Design the fixed half of a drone arm's fold hinge; 600 a year, outdoors. Datum: pivot axis, x outward, y along the pivot, z up.

- **Plates:** lower one at z = -14, upper at z = 44, both 45 mm wide here. The lower ends at x = -7, the upper at x = 0. M3 screws at y = ±19.1: below at x = -31 and -13, above at x = -31 and -5. Two 3 mm dowels at x = -22, same y, rise 6.7 mm.
- **Arm root:** 32 mm wide over its bush flanges, on a 6 mm pin. It folds 90° down. In flight its flat rear face, at x = -10 and up to z = 38, needs a stop; the top of that face is a half-round of 15 mm radius about z = 23.
- **At x = 23, z = 0:** an M10 x 1 lock plunger with a 6 mm body on +y; an M5 screw for a parachute cord on -y.

Loads: 62 N·m lifting the arm; 910 N on the cord.

The arm's lifting moment sets the layout. A stop high above the pivot keeps the force down: at about 36 mm, 62 N·m becomes 1.7 kN.

So the block is two 6 mm cheeks, 32.2 mm apart, joined only by a 10 × 10 mm bridge between x = -20 and -10. The bridge sees 1,700 × 32.2 / 4 / 167 = 82 MPa, well inside 7075-T6. Below it the channel is open, so the arm can swing down.

I mill it from 7075: profile from the side, channel from above and below. The bridge meets the cheeks in 5.5 mm radii, which a cutter leaves anyway.

- The cheeks run out to x = 32.5 to carry the plunger's thread and the M5 thread, each through the full 6 mm.
- A 25 × 32 mm window in each cheek saves weight and stays clear of the screw threads.
- The pivot hole has a small lead-in on the side where the pin enters.

The model, in build123d:

```python
"""Hinge block. A clevis between the plates. Its bridge is the stop that takes the rotor's thrust. One cheek carries the lock, the other the parachute's bridle."""

from build123d import *

ARM_Z = 345
ARM_RISE = 23
PIVOT_Z = ARM_Z - ARM_RISE
BOTH = (-1, 1)
PITCH = {2: 0.4, 3: 0.5, 4: 0.7, 5: 0.8, 7: 0.75, 10: 1}  # M7 and M10 are fine threads; the plunger's is M10
M3_DEPTH = 7.5
LEAD_IN = 0.4
FLOOR_Z, DECK_UNDER_Z = 308, 366
BAY_HEIGHT = DECK_UNDER_Z - FLOOR_Z
ROOT_D = 30
ROOT_BACK = -10
ROOT_KEEL = 7
BUSH_FLANGE = 1
CHEEK, BLOCK_GAP = 6, ROOT_D + 2 * BUSH_FLANGE + 0.2
BLOCK_HALF, CHEEK_Y = BLOCK_GAP / 2 + CHEEK, (BLOCK_GAP + CHEEK) / 2
BLOCK_BACK, BLOCK_LOW, BLOCK_HIGH, BLOCK_RADIUS = -36, FLOOR_Z - PIVOT_Z, DECK_UNDER_Z - PIVOT_Z, 7.5
BRIDGE_LENGTH, BRIDGE_HEIGHT, BRIDGE_FILLET, BLOCK_WINDOW = 10, 10, 5.5, (-18.5, 15, 25, 32)
BLOCK_LOW_SCREWS = [(x, s * CHEEK_Y) for x in (-31, -13) for s in BOTH]
BLOCK_TOP_SCREWS = [(x, s * CHEEK_Y) for x in (-31, -5) for s in BOTH]
BLOCK_DOWELS, DOWEL_D, DOWEL_LENGTH, DOWEL_OUT = [(-22, s * CHEEK_Y) for s in BOTH], 3, 8, 1.3
PIVOT_D = 6
LOCK_X = ARM_RISE
LOCK_THREAD = 10
BLOCK_NOSE = 9.5
UP = (0, 0, 1)
DOWN = (0, 0, -1)
HANGING = (Align.CENTER, Align.CENTER, Align.MAX)


def outline(corners):
    """A face through the corners (x, y) or (x, y, radius)."""
    with BuildSketch() as sketch:
        Polygon(*[(x, y) for x, y, *_ in corners], align=None)
        for x, y, *radius in corners:
            if any(radius):
                fillet(sketch.vertices().sort_by_distance((x, y, 0))[0], radius[0])
    face = sketch.face()
    return face if face.normal_at().Z > 0 else -face


def boss(d, at, along, length, mode=Mode.ADD):
    """A round boss on the part being built."""
    extrude(Face(Wire.make_circle(d / 2, Plane(at, z_dir=along))), length, dir=along, mode=mode)


def drill(d, at, along, depth):
    boss(d, at, along, depth, Mode.SUBTRACT)


def tap(d, at, along, depth):
    """A blind thread, its core drilled three pitches deeper."""
    drill(d, at, along, depth)
    drill(d - PITCH[d], at, along, depth + 3 * PITCH[d])


def lead_in(d, at, along, size=LEAD_IN):
    """A 45 degree chamfer on the mouth of a bore."""
    add(Solid.make_cone(d / 2 + size, d / 2 - size, 2 * size, Plane(at, z_dir=along)), mode=Mode.SUBTRACT)


def pierce(d, points):
    """Round holes in the sketch being drawn."""
    with Locations(*points):
        Circle(d / 2, mode=Mode.SUBTRACT)


def windows(rows, radius):
    for x, y, length, width in rows:
        with Locations((x, y)):
            RectangleRounded(length, width, radius, mode=Mode.SUBTRACT)


nose = BLOCK_NOSE
with BuildPart() as block:
    with BuildSketch(Plane.XZ):
        add(outline([(BLOCK_BACK, BLOCK_LOW), (-ROOT_KEEL, BLOCK_LOW), (LOCK_X + nose, -nose, 9), (LOCK_X + nose, nose, 9), (0, 12, BLOCK_RADIUS), (0, BLOCK_HIGH), (BLOCK_BACK, BLOCK_HIGH)]))
        windows([BLOCK_WINDOW], BLOCK_RADIUS)
        pierce(PIVOT_D, [(0, 0)])
    extrude(amount=BLOCK_HALF, both=True)
    with Locations((0, 0, BLOCK_HIGH - BRIDGE_HEIGHT)):
        Box(2 * BAY_HEIGHT, BLOCK_GAP, BAY_HEIGHT, align=HANGING, mode=Mode.SUBTRACT)
    with BuildSketch(Pos(ROOT_BACK - BRIDGE_LENGTH / 2, 0)):
        with GridLocations(BAY_HEIGHT + BRIDGE_LENGTH, 0, 2, 1):
            RectangleRounded(BAY_HEIGHT, BLOCK_GAP, BRIDGE_FILLET)
    extrude(amount=BLOCK_HIGH, mode=Mode.SUBTRACT)
    drill(LOCK_THREAD, (LOCK_X, BLOCK_HALF, 0), (0, -1, 0), CHEEK)
    drill(5, (LOCK_X, -BLOCK_HALF, 0), (0, 1, 0), CHEEK)
    lead_in(PIVOT_D, (0, -BLOCK_HALF, 0), (0, 1, 0))
    for x, y in BLOCK_DOWELS:
        drill(DOWEL_D, (x, y, BLOCK_LOW), UP, DOWEL_LENGTH - DOWEL_OUT)
    for x, y in BLOCK_LOW_SCREWS:
        tap(3, (x, y, BLOCK_LOW), UP, M3_DEPTH)
    for x, y in BLOCK_TOP_SCREWS:
        tap(3, (x, y, BLOCK_HIGH), DOWN, M3_DEPTH)

result = block.part
```
